This is the barrel of a rotary vane vacuum pump, clamped between two iron end plates; 3,000 a year. Measure x and y from the shaft, y up, and z from the rear face. The steel rotor is 65.92 mm across and 89.92 mm long, with 0.04 mm to spare at each end and at the top. Its two vanes slide out 14 mm at the bottom.

The plates bring four M8 bolts at (-15, 40), (38, 33) and (±35, -42), 8 mm dowels at (±43, 15), oil at (0, 37.5), and gas through a 16 mm hole at (-36, 31) in the front plate. On top, 50 mm above the shaft, lies a valve strip 82 x 16 mm at x = 20, held by M4 screws 6 mm either side of mid-length; its free ends cover ports 32 mm from the middle. A hood takes M4 screws at x = 45, 30 mm either side. Oil reaches 70 °C.

A rotor of 66 mm and 14 mm of vane travel fix the bore at 80 mm, with its centre 7 mm below the shaft. That leaves 0.04 mm at the top. The length is 90 mm. Grey iron expands much like the steel rotor, so the gaps survive 70 °C. It also hones well.

The blank is sand cast and stress relieved before machining, as a distorted bore would use up the gap. Ends and valve seat are ground and the bore honed. The wall is 11 mm around the bore, with bosses for the two lower bolts.

A 16 mm wide slot, 36 mm deep, leads gas from the front plate into the bore. Two 10 mm holes drilled from the top are the exhaust ports. Two scallops, 2 mm deep, lead the last oil to them; a third keeps the inlet open longer. The dowel holes are placed from the bore, since they set the sealing gap.

The model, in build123d:

```python
"""Stator."""

import math
from collections import namedtuple
from build123d import *

CAST_STOCK = 2
PORT_Y = 36
BORE, ROTOR_D, STATOR_L = 80, 66, 90
OFFSET = (BORE - ROTOR_D) / 2
CARTRIDGE_R = 51
DECK = 50
TIE_BOLTS = [(-15, 40), (38, 33), (-35, -42), (35, -42)]
DOWELS, DOWEL_D, DOWEL_L = [(-43, 15), (43, 15)], 8, 20  # a puller reaches their ends through the plates
SUCTION, SUCTION_D, SUCTION_L = (-PORT_Y, 31), 16, 36
EXHAUST_X = 20
EXHAUST_REACH = 32
REED_SCREW = 6
BAFFLE_HOLES = [(25, y) for y in (-30, 30)]
OIL_MAIN = (0, 37.5)
G34, G14, G18 = 26.44, 13.16, 9.73  # pipe threads G3/4, G1/4 and G1/8
THREADS = {4: (0.7, 3.3), 5: (0.8, 4.2), 6: (1, 5), 8: (1.25, 6.8), 18: (1, 17), G18: (0.907, 8.8), G14: (1.337, 11.8), G34: (1.814, 24.5)}  # pitch, core
UP = (Align.CENTER, Align.CENTER, Align.MIN)
WAYS = {"+X": (1, 0, 0), "-X": (-1, 0, 0), "+Y": (0, 1, 0), "-Y": (0, -1, 0), "+Z": (0, 0, 1), "-Z": (0, 0, -1)}
DRILL_POINT, LEAD_IN = 140, 30


def tan(degrees):
    return math.tan(math.radians(degrees))


def side(way, level):
    """The plane at that coordinate, looking that way."""
    return Plane(Vector(WAYS["+" + way[1]]) * level, x_dir=WAYS["+Y" if way[1] == "X" else "+X"], z_dir=WAYS[way])


def on(plane, points):
    """Points of a piece as they fall on a plane."""
    return [tuple(plane.to_local_coords(Vector(p)))[:2] for p in points]


Holes = namedtuple("Holes", "kind d depth at")
Machined = namedtuple("Machined", "way level holes")
GROOVE_W = 3
REED_SCREWS = [(EXHAUST_X, DECK, STATOR_L / 2 + s * REED_SCREW) for s in (-1, 1)]
BAFFLE_SCREWS = [(EXHAUST_X + x, DECK, STATOR_L / 2 + z) for x, z in BAFFLE_HOLES]
Undercut = namedtuple("Undercut", "d at z width")
SCALLOP_D, SCALLOP_DEPTH, SCALLOP_W = 32, 2, 20
SCALLOPS = [Undercut(SCALLOP_D, Vector(0, (BORE - SCALLOP_D) / 2 + SCALLOP_DEPTH).rotate(Axis.Z, angle) - (0, OFFSET), z, SCALLOP_W)
            for angle, z in ((-20, 10), (-20, 60), (54, 60))]
STATOR_ENDS = [Holes("ream", DOWEL_D, DOWEL_L / 2, DOWELS), Holes("drill", 9, STATOR_L / 2 + 1, TIE_BOLTS),
               Holes("drill", 5, STATOR_L / 2 + 1, [(0, OIL_MAIN[1] + 1.5)])]
STATOR_FACES = [
    Machined("+Z", STATOR_L, [Holes("ream", BORE, STATOR_L + 1, [(0, -OFFSET)]), *STATOR_ENDS]),
    Machined("-Z", 0, STATOR_ENDS),
    Machined("+Y", DECK, [
        Holes("drill", 10, 28, [(EXHAUST_X, 0, STATOR_L / 2 + s * EXHAUST_REACH) for s in (-1, 1)]),
        Holes("tap", 4, 10.5, REED_SCREWS + BAFFLE_SCREWS)])]


def core_hole(holes, face):
    """The drilling that goes before a tap or reamer, unless the face has one of that size."""
    if holes.kind == "ream" and holes.d <= 8:
        return [holes._replace(kind="drill", d=holes.d - 0.2, depth=holes.depth + 1)]
    if holes.kind == "tap" and all(other.d != THREADS[holes.d][1] for other in face.holes):
        pitch, core = THREADS[holes.d]
        return [holes._replace(kind="drill", d=core, depth=holes.depth + 3 * pitch)]
    return []


def machine(faces):
    """Faces the piece that is being built, and cuts each face's holes."""
    for face in faces:
        plane = side(face.way, face.level)
        with Locations(plane):
            Box(600, 600, 50, align=UP, mode=Mode.SUBTRACT)
            for kind, d, depth, at in [h for holes in face.holes for h in core_hole(holes, face) + [holes]]:
                inner, outer = ((d - GROOVE_W) / 2, (d + GROOVE_W) / 2) if kind == "groove" else (0, d / 2)
                point = outer / tan(DRILL_POINT / 2) * (kind == "drill")
                hole = turned((inner, 0), (inner, -depth - point), (outer, -depth), (outer + depth * tan(LEAD_IN) * (kind == "lead"), 0))
                with Locations(*on(plane, at)):
                    add(hole, mode=Mode.SUBTRACT)


def undercut(*cuts):
    for cut in cuts:
        with Locations(cut.at + (0, 0, cut.z)):
            Cylinder(cut.d / 2, cut.width, align=UP, mode=Mode.SUBTRACT)


def turned(*profile):
    """A profile of (radius, z), turned about z."""
    return Solid.revolve(Face(Wire.make_polygon([(r, 0, z) for r, z in profile])), 360, Axis.Z)


def corners(sketch):
    """The vertices of a sketch at which its outline kinks."""
    def kinks(vertex):
        a, b = [edge % end for edge in sketch.edges() for end in (0, 1) if (edge @ end - Vector(vertex)).length < 1e-4]
        return a.cross(b).length > 0.1
    return sketch.vertices().filter_by(kinks)


def cartridge_casting(length):
    """The outline that the stator and its plates share, drafted both ways from the middle."""
    with BuildPart() as blank:
        with BuildSketch(Plane.XY.offset(length / 2)) as outline:
            with Locations((0, -OFFSET)):
                Circle(CARTRIDGE_R)
                Rectangle(2 * CARTRIDGE_R, DECK + OFFSET + CAST_STOCK + 1, align=(Align.CENTER, Align.MIN))
            with Locations(*TIE_BOLTS[2:]):
                Circle(10)
            fillet(corners(outline), 4)
        extrude(amount=length / 2 + CAST_STOCK, taper=1.2)
        mirror(about=Plane.XY.offset(length / 2))
    return blank.part


with BuildPart() as stator:
    add(cartridge_casting(STATOR_L))
    machine(STATOR_FACES)
    undercut(*SCALLOPS)
    with BuildSketch(Plane.XY.offset(STATOR_L)):  # suction port
        SlotCenterPoint((SUCTION[0] / 2, (SUCTION[1] - OFFSET) / 2), SUCTION, SUCTION_D)
    extrude(amount=-SUCTION_L, mode=Mode.SUBTRACT)

result = stator.part
```
